Closes one end of a pneumatic gripper's aluminium body. 600 a year.

- Datum: middle of the body's back edge; d forwards, h up.
- The body's end is 82 mm high, with both rear corners cut off at 22 mm. Its M5 threads are at d 35.5, 70.5 and 105.5, h ±32. The guide rails' front is at d 120.
- A steel strip slides past the front at d 120.4.
- A cylinder opens at d 53. In it a slotted tube, 64 mm outside and 58 inside, pushes outwards with up to 2.5 kN.
- The tube must not turn. It has a notch 3.1 mm wide and 6 mm deep at d 53, h 30.5.
- The space inside the tube breathes as the jaws move, through a sintered filter of 27 × 21 × 6 mm centred at d 26, h 0.
- Coolant and chips outside.

The plate is a lid, a thrust stop and a breather. I mill it from 6061 in two set-ups, tumble it, and hard-anodise it with the body.

Its outline repeats the body's, with the 22 mm rear chamfers, and stops at d 120, so the moving strip clears it by 0.4 mm. The 12 mm thickness has room for the filter: a pocket 6 mm deep on the inside holds it, and a window of 24 × 21 mm behind leaves a ledge 1.5 mm wide at two sides. The filter is thus trapped against the body and can't be washed out.

Six M5 screws hold the tube's 2.5 kN. It pushes 17.5 mm behind their middle, so with a stiff plate each rear screw takes about 730 N, each middle one 420 N and each front one 100 N. Their heads are sunk 5.5 mm. A 3 mm reamed hole, 6 mm deep on the inner face, holds a pin for the tube's notch. The tube itself shuts the pin in.

CAD program (build123d, mm):

```python
"""End plate. Here x = -d and z = h; y runs outwards from the middle of the body's length, with the plate's inner face at y = 268."""

import math
from typing import NamedTuple
from build123d import *

Y = Vector(0, 1, 0)
BOTH = (1, -1)
LEAD_IN = 0.4  # chamfer at the mouth of tapped and reamed holes
EDGE = 0.8  # chamfer on the edges of milled plates
G18 = 9.728  # ISO 228 G1/8
PITCH = {3: 0.5, 4: 0.7, 5: 0.8, 6: 1, 8: 1.25, 10: 1.5, G18: 0.907}
CORE = {3: 2.5, 4: 3.3, 5: 4.2, 6: 5, 8: 6.8, 10: 8.5, G18: 8.8}
CLEAR = {3: 3.4, 4: 4.5, 5: 5.5, 6: 6.6, 8: 9, 10: 11}
CAP_SEAT = {4: (8, 4.5), 5: (9.5, 5.5), 6: (11, 6.5), 8: (14, 8.5), 10: (17.5, 11)}  # counterbores for ISO 4762


class Holes(NamedTuple):
    """Like holes: their mouths, the way out of the metal, size, depth, and a counterbore (d, depth) or countersink (d,)."""
    at: list
    out: Vector
    d: float
    depth: float
    kind: str = "drilled"  # drilled, flat (bottomed), reamed or tapped
    through: bool = False
    seat: tuple = ()

    @property
    def pilot(self):
        """Size, depth and point angle of the drill."""
        if self.kind == "tapped" and self.d == G18:
            return CORE[G18], self.depth + 1.5, 180
        if self.kind == "tapped":
            return CORE[self.d], self.depth + 3 * PITCH[self.d], 140
        if self.kind == "reamed":
            return round(self.d) - 0.2, self.depth + 0.6, 140 if self.through else 180
        return self.d, self.depth, 180 if self.kind == "flat" else 140


def clearance(at, out, screw, depth, sunk=False):
    return Holes(at, out, CLEAR[screw], depth, through=True, seat=CAP_SEAT[screw] if sunk else ())


def tan(angle):
    return math.tan(math.radians(angle))


UNIT_LENGTH = 560
UNIT_HEIGHT = 82
END_PLATE = 12
TOP = UNIT_HEIGHT / 2
BODY_END = UNIT_LENGTH / 2 - END_PLATE
REAR_CHAMFER, CORNER = 22, 1
BORE_X = -53
SPACER_D = 64
SPACER_WALL = 3
RAIL_X = -110
RAIL_THICK = 10
RAIL_FACE = RAIL_X - RAIL_THICK
WINDOW, WINDOW_SIZE, WINDOW_RADIUS = (-26, 0), (24, 21), 2.5
FILTER_SIZE, FILTER = (27, 21), 6  # trapped between the window's ledges and the body
END_SCREWS = [(x, s * 32) for x in (-35.5, -70.5, -105.5) for s in BOTH]
END_PLATE_HOLES = clearance([(x, BODY_END + END_PLATE, z) for x, z in END_SCREWS], Y, 5, END_PLATE, sunk=True)
SPACER_PIN_HOLE = Holes([(BORE_X, BODY_END, (SPACER_D - SPACER_WALL) / 2)], -Y, 3, 6, "reamed")  # its pin, shut in by the spacer, keeps that in line


def facing(at, out):
    """A place whose z points along out."""
    return Plane(Vector(at), z_dir=out).location


def across_y(y):
    """A sketch plane at y that is drawn in (x, z); its normal is -y."""
    return Plane.XZ.offset(-y)


def rounded(points, radii=None):
    """A sketch of a polygon, with one radius at all corners or {corner: radius}."""
    with BuildSketch() as sketch:
        with BuildLine():
            Polyline(*points, close=True)
        make_face()
        round_corners(sketch, radii if isinstance(radii, dict) else dict.fromkeys(points, radii) if radii else {})
    return sketch.sketch


def round_corners(sketch, radii):
    for corner, radius in radii.items():
        fillet(sketch.vertices().sort_by_distance(corner)[0], radius)


def prism(sketch, plane, amount, mode=Mode.ADD):
    """Extrudes a flat sketch from a plane, along the plane's normal."""
    extrude(plane * sketch, amount, dir=plane.z_dir, mode=mode)


def turned(outline, mode=Mode.ADD):
    """Revolves (radius, z) points about z."""
    revolve(Plane.XZ * rounded(outline), Axis.Z, mode=mode)


def hole_shape(h):
    """The room that one hole takes, under z = 0."""
    r = h.d / 2
    outline = [(r, 0), (r, -h.depth)]
    if len(h.seat) == 2:
        outline[:1] = [(h.seat[0] / 2, 0), (h.seat[0] / 2, -h.seat[1]), (r, -h.seat[1])]
    elif h.seat or h.kind in ("tapped", "reamed"):
        mouth = h.seat[0] / 2 if h.seat else r + LEAD_IN
        outline[:1] = [(mouth, 0), (r, r - mouth)]
    d, depth, point = h.pilot
    if not h.through and d < h.d:
        outline += [(d / 2, -h.depth), (d / 2, -depth)]
    tip = h.depth if h.through else depth + d / 2 * tan(90 - point / 2)
    with BuildPart() as room:
        turned([(0, 0), *outline, (0, -tip)])
    return room.part


def drill(*sets):
    for h in sets:
        room = hole_shape(h)
        with Locations(*(facing(at, h.out) for at in h.at)):
            add(room, mode=Mode.SUBTRACT)


def end_outline():
    half = [(0, TOP - REAR_CHAMFER), (-REAR_CHAMFER, TOP), (RAIL_FACE + CORNER, TOP), (RAIL_FACE, TOP - CORNER)]
    return half + [(x, -z) for x, z in reversed(half)]


with BuildPart() as plate:
    prism(rounded(end_outline()), across_y(BODY_END), -END_PLATE)
    ends = plate.faces().sort_by(Axis.Y)
    chamfer(ends[0].edges() + ends[-1].edges(), EDGE)
    with BuildSketch(across_y(BODY_END)):
        with Locations(WINDOW):
            RectangleRounded(*WINDOW_SIZE, WINDOW_RADIUS)  # corner radius
    extrude(amount=-END_PLATE, mode=Mode.SUBTRACT)
    with BuildSketch(across_y(BODY_END)):
        with Locations(WINDOW):
            RectangleRounded(*FILTER_SIZE, WINDOW_RADIUS)
    extrude(amount=-FILTER, mode=Mode.SUBTRACT)
    drill(END_PLATE_HOLES, SPACER_PIN_HOLE)

result = plate.part
```
